Under a sheet saw's table, a pair of 12 mm square steel arms slides in and out to carry the width stop, and each needs a guide; 400 are wanted a year. Take the arm's axis as datum. The table's underside is 16 mm above it, with M4 threads 11 mm to the outer side at the guide's middle and 60 mm before and behind it, and one 11 mm to the inner side at the middle. A flat steel cap, 32 x 140 mm, closes the guide from below, 6.1 mm under the axis, and its thumb screw presses the arm upward at mid-length with about 300 N. A crossbar lies across the arms' rear ends and must be able to come within 12 mm of the guide's middle. A rail limits the guide to 72 mm ahead of its middle. A hand may lean 20 N on an arm 341 mm ahead of the guide, when only 82 mm of arm is left inside. Sliding is by hand, without lubricant, among chips.

A steel arm must slide dry without being scored. Acetal does that at the roof and the cheeks, and at this number it is milled from bar, with no mould to pay for.

The block is 32 x 140 x 22.1 mm, with a 12.2 mm square channel open at the bottom, to be closed by an acetal sheet on the cap. That leaves 0.2 mm of play. The roof above the arm is 9.9 mm thick and takes the thumb screw's push.

Length fights tilting. With 20 N on the end, the last 82 mm of arm presses on the roof with 20 x 341 / 82 = 83 N, which is light for acetal. The front edge of a bare cap would carry 20 + 83 = 103 N, steel on steel, and score the arm's underside. The cap's designer is therefore asked for a 1 mm acetal sheet, 32 x 140 mm, between block and cap, with the same four 4.5 mm holes and a 6.6 mm one for the thumb screw. The cap must then sit 7.1 mm under the axis, 1 mm lower than the brief has it. Until the sheet is in, the loosened arm lies on bare steel and will be scored, so the guides must not go into use without it. The block fits the sheet as it is, and M4 x 35 screws through the 6.35 mm cap still reach 35 - 6.35 - 1 - 22.1 = 5.55 mm into the table.

The outer cheek runs the full 140 mm. The inner one is only 24 mm long, so the crossbar can run in as far as that cheek and the arms can slide further out. Four 4.5 mm through holes match the table's threads, three in the long cheek and one in the short.

The model, in OpenSCAD:

```openscad
// Arm guide. z = 0 is its underside, 6.1 below the arm's axis, and -x is the outer side.
//
// The channel's floor is to be a separate 1 mm acetal sheet between this block and the cap, not modelled here.
//
// ARM_Z and REBATE are measured from the table's top.

$fn = 96;
eps = 0.01;

CLEARANCE = 4.5;  // M4
SIDES = [-1, 1];
REBATE = 11;
ARM = 12;
ARM_Z = -27;
GUIDE_W = 32;
GUIDE_L = 140;
GUIDE_PLAY = 0.2;
CHEEK_L = 24;  // the inner cheek is short, so that the crossbar runs in between the long outer cheeks of the two guides
GUIDE_Z = ARM_Z - (ARM + GUIDE_PLAY) / 2;
GUIDE_H = -REBATE - GUIDE_Z;
GUIDE_SCREWS = [[-11, -60], [-11, 0], [-11, 60], [11, 0]];
CHANNEL = ARM + GUIDE_PLAY;

// A through hole for a screw.
module clear(at, d, depth) {
    translate([at.x, at.y, -eps])
        cylinder(d = d, h = depth + 2 * eps);
}

module guide() {
    difference() {
        translate([-GUIDE_W / 2, -GUIDE_L / 2, 0])
            cube([GUIDE_W, GUIDE_L, GUIDE_H]);

        translate([-CHANNEL / 2, -GUIDE_L / 2 - eps, -eps])
            cube([CHANNEL, GUIDE_L + 2 * eps, CHANNEL + eps]);

        for (side = SIDES)
            translate([0, side * (GUIDE_L + CHEEK_L) / 2 - GUIDE_L / 2, -eps])
                cube([GUIDE_W, GUIDE_L, CHANNEL + eps]);

        for (at = GUIDE_SCREWS)
            clear(at, CLEARANCE, GUIDE_H);
    }
}

guide();
```
